A direct-drive propeller motor needs the pin that joins its rotor to two ball bearings. The rotor must come off for repair.

Heights are from the motor's mounting face, up positive.

- Bearings: bore 3 mm, at 0 to 4 mm and 6 to 10 mm. The part must slide out of them by hand.
- Rotor cap: a hole of 2.98 mm, reamed H6, from 10.5 to 15.3 mm, then 2.8 mm to a flat floor at 15.9 mm. The part is pressed in from below, with retaining compound, until it lands.
- Between the upper bearing and the cap: a 0.5 mm shim, on which the cap rests.
- Below the lower bearing: a 0.5 mm shim, then a standard DIN 6799 clip, size 2.3, 0.6 mm thick. Axial play is to be 0.1 mm.
- Room below the mounting face: 6 mm.
- Loads: 9.5 N pulling the rotor upward; 0.31 N m of bending in fast flips; 25,000 rpm.
- 4,000 a year, used outdoors in dry weather.

One diameter has to slide in two bearings and press into the cap. Ground to 2.99 mm, it is nominally 0.01 mm loose in the 3 mm bores and 0.01 mm tight in the 2.98 mm hole. But h5 lets the pin be 0.004 mm smaller and H6 lets the hole be 0.006 mm larger, and then nothing is left of the press. So the retaining compound must be able to hold the rotor alone: 9.5 N over 38 mm² is 0.25 MPa, and such compounds bear more than 10 MPa.

Bending gives 0.31 N m / 2.6 mm³ = about 120 MPa. Hardened 420 stainless bears that with much to spare, and resists wear under the inner rings and rust. The pin is turned and grooved soft, then hardened, then ground without centres, which a plain cylinder allows.

The top tapers to 2.4 mm over the last 1 mm. That leads it into the hole, clears the 2.8 mm end and lands on the floor. The groove is 2.3 mm in diameter and 0.7 mm wide. Its lower wall is 1.2 mm below the mounting face, which leaves the 0.1 mm of play. Another 1.2 mm of shaft stands under the groove: 9.5 N over 8.7 mm² is only 1.1 MPa of shear. A 0.3 mm chamfer guides it into shims and bearings.

CAD program (CadQuery, mm):

```python
"""Motor shaft."""

import cadquery as cq

SHAFT_D, SHAFT_Z, SHAFT_TOP = 2.99, -2.4, 15.9  # ground h5; it slides out of the bearings with the bell
SHAFT_NOSE_D, SHAFT_NOSE_L = 2.4, 1  # leads it into the hub, and lands on the hole's flat floor
SHIM_T = 0.5
GROOVE_D = 2.3
GROOVE_W = 0.7
CLIP_T = 0.6
END_PLAY = 0.1  # with the shaft pressed home; the lower shim is chosen to suit
CLIP_Z = -SHIM_T - END_PLAY - CLIP_T
LEAD_IN = 0.3

shaft = (
    cq.Workplane("XZ")
    .polyline([
        (0, SHAFT_Z),
        (SHAFT_D / 2 - LEAD_IN, SHAFT_Z),
        (SHAFT_D / 2, SHAFT_Z + LEAD_IN),
        (SHAFT_D / 2, SHAFT_TOP - SHAFT_NOSE_L),
        (SHAFT_NOSE_D / 2, SHAFT_TOP),
        (0, SHAFT_TOP),
    ])
    .close()
    .revolve(360, (0, 0, 0), (0, 1, 0))
)
groove = (
    cq.Workplane("XY", origin=(0, 0, CLIP_Z))
    .circle(SHAFT_D)
    .circle(GROOVE_D / 2)
    .extrude(GROOVE_W)
)

result = shaft.cut(groove)
```
